- Friction face of a hand-tightened brake that holds a boat seat's direction.
- It bears on a 60 mm anodised aluminium post. All radii are from the post's axis.
- Behind it is an aluminium shoe, 31.5 mm tall. Its curved recess spans 42°, with the floor at 31.8 mm radius when clamped and edges standing 1 mm above the floor. The edges must never touch the post.
- Clamping force: 1,250 N in normal use, 2,500 N at most.
- At 1,250 N and wet it must hold at least 10 N m.
- Wet with salt water, up to 70 °C, clamped for months at a time.
- 12,000 a year.

Holding 10 N m at 30 mm radius with 1,250 N takes a friction coefficient of 10 / (1,250 × 0.030) = 0.27 in the wet. Bare metal can't be trusted for that. Chloroprene rubber should give about 0.4, or 15 N m, and it stands salt water and weather. The wet value still needs a test.

The lining is 2 mm thick. Half of that sits in the recess, whose edges take the drag so that the glue doesn't carry it alone. The other half stands proud and keeps the metal off the post. When clamped, the rubber is squeezed by 0.2 mm.

It fills the recess, 42° by 31.5 mm. Its chord is 21.4 mm, so the pressure is 1,250 / (21.4 × 31.5) = 1.9 MPa, and twice that at the hardest clamping.

Unrolled, it is a plain rectangle, cut from sheet on a steel-rule die and bent into the shoe as it is glued.

The part in OpenSCAD (millimetres):

```openscad
// Brake lining.

$fn = 360;

POST_D = 60;
SHOE_H = 31.5;
// drawn unsqueezed in its clamped place, so it overlaps the post by 0.2
LINING_T = 2;
LINING_ARC = 42;
LINING_SQUEEZE = 0.2;
LINING_R = POST_D / 2 - LINING_SQUEEZE;

module lining() {
    rotate([0, 0, -LINING_ARC / 2])
        rotate_extrude(angle = LINING_ARC)
            translate([LINING_R, 0])
                square([LINING_T, SHOE_H]);
}

lining();
```
